- The visible white back of a hospital delivery robot: it covers the rear upright and sweeps out below into the body's rounded end. It must arrive glossy and finished, as it can't be lacquered.
- Datum: drive axle for x, middle for y, floor for z, mm.
- Behind it stands a steel channel, 184 wide and reaching up to z 1,040, with its outer web face at x -223 and its flanges reaching out to x -244. Six holes for M3 screws: y ±55, z 335, 660 and 935, reached from the tray side.
- Dark inner cover: meets it at x -229, 232 wide along the upright, closing over the top at about z 1,119.
- Side panels: seams at x -145. Lower edge at z 251.
- Nothing may reach beyond x -275.
- Wiped daily with disinfectant; knocked by beds.
- 2,000 a year.

A double-curved gloss part that can't be lacquered has to come out of a polished mould at 2,000 a year, so this is injection-moulded PC-ABS with a nominal 3 mm wall.

Gloss shows every sink mark, and that decides the inside. The skin lies almost 30 mm from the steel web. Bosses that long would be thick at the root, so mine are under 9 mm long with walls of about 1.6 mm, and 20 mm hexagon spacers bridge the rest. The screws go in from the tray side, so none show outside.

The plastic enters at a 5 mm sprue on the hidden face at z 640, near mid-height. The sprue is then drilled down to a stub, 0.5 mm high in the middle and 2 mm at the rim, which stays hidden. Drilling can't undo what the sprue's thick root leaves in the gloss opposite, so the first mouldings must be checked there for a dull spot or a sink.

The mould opens straight off the outer face. Along the upright the sides slope 18 mm inward over 22 mm of depth, and the body's flanks curve in by about 5 degrees at the seams, so it releases without slides.

CAD program (CadQuery, mm):

```python
"""Rear skin."""

import math
import cadquery as cq

TUB = (256, 246)  # half length, half width
END_R, SIDE_R, CORNER_R = 1100, 1600, 84
WALL = 3
TUB_ROWS, TUB_SEAM = [(16, 251), (0, 273)], 145
FLARE_TOP, FLARE_POWER, SIDE_SLANT = 460, 2.9, 5
CREASE = (251, 98, 96, 239.5, 295)
PARTING = (229, 116, 82, 227, 307)
REAR_SHOULDER, REAR_CROWN_Y, REAR_TOP = 1035, 35, {"crease": 1112, "parting": 1119}
FRAME_T, FRAME_GAP = 3, 8
WEB_X = 212 + FRAME_GAP  # the face of an upright's web that looks at the trays
SKIN_SCREW_Y, SKIN_SCREW_Z = 55, (335, 660, 935)
SKIN_SPACER = 20
SKIN_SCREW = 2.9
SPRUE_Z, SPRUE_D, SPRUE_STUB, STUB_DRILL = 640, 5, 0.5, 10  # a skin is gated from behind, and its sprue is drilled down to a stub
STUB_POINT = STUB_DRILL / 2 / math.tan(math.radians(59))
PILOT = 2.3  # holes for thread-forming screws


def tan(degrees):
    return math.tan(math.radians(degrees))


def polar(r, degrees):
    return r * math.cos(math.radians(degrees)), r * math.sin(math.radians(degrees))


def peg(at, way, d, long, draft=0.5):
    """A drafted round boss or core pin: d across at its foot, growing along way."""
    return cq.Solid.makeCone(d / 2, d / 2 + long * tan(draft), long, cq.Vector(*at), cq.Vector(*way))


def corner_centre():
    x, y = TUB[0] - CORNER_R, TUB[1] - CORNER_R
    for _ in range(30):
        x = TUB[0] - END_R + math.sqrt((END_R - CORNER_R) ** 2 - y * y)
        y = TUB[1] - SIDE_R + math.sqrt((SIDE_R - CORNER_R) ** 2 - x * x)
    return x, y


def plan(inset, z):
    """The crowned square, eight tangent arcs."""
    c = cq.Vector(*corner_centre(), 0)
    e = (c - cq.Vector(TUB[0] - END_R, 0, 0)).normalized()
    s = (c - cq.Vector(0, TUB[1] - SIDE_R, 0)).normalized()
    a, m, b = (c + way * (CORNER_R - inset) for way in (e, (e + s).normalized(), s))
    quarter = [(TUB[0] - inset, 0), (a.x, a.y), (m.x, m.y), (b.x, b.y)]
    half = quarter + [(0, TUB[1] - inset)] + [(-x, y) for x, y in quarter[:0:-1]]
    ring = [cq.Vector(x, y, z) for x, y in half] + [cq.Vector(-x, -y, z) for x, y in half]
    return cq.Wire.assembleEdges(
        [cq.Edge.makeThreePointArc(ring[k - 1], ring[k], ring[k + 1]) for k in range(0, 16, 2)]
    )


def inset_at(rows, z):
    (a, z0), (b, z1) = rows
    return a + (b - a) * (z - z0) / (z1 - z0)


def swept(rails):
    """A solid that is symmetric about y = 0, ruled from rail to rail. A rail is a list of runs: two points a line, more a spline."""
    def edge(run):
        if len(run) == 2:
            return cq.Edge.makeLine(*run)
        return cq.Edge.makeSpline(run, parameters=[float(k) for k in range(len(run))])

    def flip(p):
        return cq.Vector(p.x, -p.y, p.z)

    def between(a, b):
        normal = (a[-1] - a[0]).cross(b[0] - a[0]).normalized()
        if all(abs(normal.dot(p - a[0])) < 1e-8 for p in a + b):
            return cq.Face.makeFromWires(
                cq.Wire.assembleEdges(
                    [edge(a), cq.Edge.makeLine(a[-1], b[-1]), edge(b), cq.Edge.makeLine(b[0], a[0])]
                )
            )
        return cq.Face.makeRuledSurface(edge(a), edge(b))

    ring = rails + [[[flip(p) for p in run] for run in rail] for rail in rails[::-1]]
    faces = [between(a, b) for one, two in zip(ring, ring[1:] + ring[:1]) for a, b in zip(one, two)]
    faces += [
        cq.Face.makeFromWires(
            cq.Wire.makePolygon([a[k][k], b[k][k], flip(b[k][k]), flip(a[k][k])], close=True)
        )
        for k in (0, -1)
        for a, b in zip(rails, rails[1:])
    ]
    return cq.Solid.makeSolid(cq.Shell.makeShell(faces)).fix()


def carried(a, b, factor):
    """The rail that lies factor times as far from a as b does."""
    return [[p + (q - p) * factor for p, q in zip(one, two)] for one, two in zip(a, b)]


def flare(rail):
    """From the foot of an upright, round the corner of the tub, to the tub seam."""
    x_up, half, r, y_end, z_low = rail
    arc = polar(r, 90 - SIDE_SLANT)
    tail = (x_up - r + arc[0] - TUB_SEAM) / math.cos(math.radians(SIDE_SLANT))
    straight = y_end - tail * math.sin(math.radians(SIDE_SLANT)) - arc[1] - half
    sweep = r * math.radians(90 - SIDE_SLANT)

    def point(turn):
        s = (straight + sweep + tail) * (1 - abs(math.cos(turn)) ** (2 / FLARE_POWER))
        bent = min(max(s - straight, 0), sweep) / r
        beyond = polar(max(s - straight - sweep, 0), SIDE_SLANT)
        return cq.Vector(
            -(x_up - r + r * math.cos(bent) - beyond[0]),
            half + min(s, straight) + r * math.sin(bent) + beyond[1],
            FLARE_TOP - (FLARE_TOP - z_low) * math.sin(turn) ** (2 / FLARE_POWER),
        )

    fine = [point(k * math.pi / 800) for k in range(400)] + [cq.Vector(-TUB_SEAM, y_end, z_low)]
    run = [0]
    for a, b in zip(fine, fine[1:]):
        run.append(run[-1] + (b - a).Length)

    spots = []
    for k in range(1, 14):
        s = run[-1] * k / 14
        i = max(j for j, length in enumerate(run) if length <= s)
        spots.append(fine[i] + (fine[i + 1] - fine[i]) * ((s - run[i]) / (run[i + 1] - run[i])))
    return [fine[0], *spots, fine[-1]]


def upright_rail(rail, top, wall):
    """Down the edge of an upright and round into the tub, starting with its rounded shoulder."""
    x, half, r, y_end, z_low = rail
    half -= 1.25 * wall
    top -= 1.05 * wall
    foot = flare((x, half, r, y_end, z_low - 1.38 * wall))
    shoulder = [
        cq.Vector(
            -x,
            REAR_CROWN_Y + (half - REAR_CROWN_Y) * math.sin(k * math.pi / 16),
            REAR_SHOULDER + (top - REAR_SHOULDER) * math.cos(k * math.pi / 16),
        )
        for k in range(9)
    ]
    return [shoulder, [shoulder[-1], foot[0]], foot]


def tub_barrel(wall):
    (_, z0), (b, z1) = TUB_ROWS
    low = z0 - (2 if wall else 0)
    rows = [(inset_at(TUB_ROWS, low) + 1.25 * wall, low), (b + wall, z1 + 0.34 * wall), (b + wall, 1200)]
    return cq.Workplane(obj=cq.Solid.makeLoft([plan(inset, z) for inset, z in rows], True))


def skin_body(wall=0):
    """The white skin of an upright with its end of the tub, solid; with a wall, the room inside it."""
    crease = upright_rail(CREASE, REAR_TOP["crease"], wall)
    parting = upright_rail(PARTING, REAR_TOP["parting"], wall)
    inner = carried(parting, crease, -0.6) if wall else parting
    outer = carried(parting, crease, 1.7)
    wide = [
        [cq.Vector(-TUB_SEAM + (p.x + TUB_SEAM) * 1.05, 300, p.z - 5 * (p.z < FLARE_TOP - 1)) for p in run]
        for run in outer
    ]
    far = [[cq.Vector(-400, 300, p.z) for p in (run[0], run[-1])] for run in wide[:-1]]
    far += [[cq.Vector(-400, 300, FLARE_TOP), cq.Vector(-TUB_SEAM, 300, -200)]]
    return tub_barrel(wall).intersect(cq.Workplane(obj=swept([inner, outer, wide, far])))


def skin_pegs(d, draft):
    """A peg on each screw seat, long enough to reach the wall behind it."""
    x = -(WEB_X + FRAME_T + SKIN_SPACER)
    pegs = [
        peg((x, sy * SKIN_SCREW_Y, z), (-1, 0, 0), d, 20, draft)
        for z in SKIN_SCREW_Z
        for sy in (-1, 1)
    ]
    return cq.Workplane(obj=cq.Compound.makeCompound(pegs))


skin = skin_body().cut(skin_body(WALL))

# Cored bosses for thread-forming screws, from their seats to the wall behind them.
skin = skin.union(skin_pegs(1.9 * SKIN_SCREW, 0.5).intersect(tub_barrel(WALL / 2)))
skin = skin.cut(skin_pegs(PILOT, -0.5).intersect(tub_barrel(WALL - 0.6)))

# On the hidden face, looking into the upright.
gate_x = -(TUB[0] - WALL)
sprue = peg((gate_x - 1, 0, SPRUE_Z), (1, 0, 0), SPRUE_D, SPRUE_STUB + 3, -0.5)
drill = cq.Solid.makeCone(
    0, STUB_DRILL / 2, STUB_POINT, cq.Vector(gate_x + SPRUE_STUB, 0, SPRUE_Z), cq.Vector(1, 0, 0)
)
skin = skin.union(cq.Workplane(obj=sprue)).cut(cq.Workplane(obj=drill))

result = skin
```
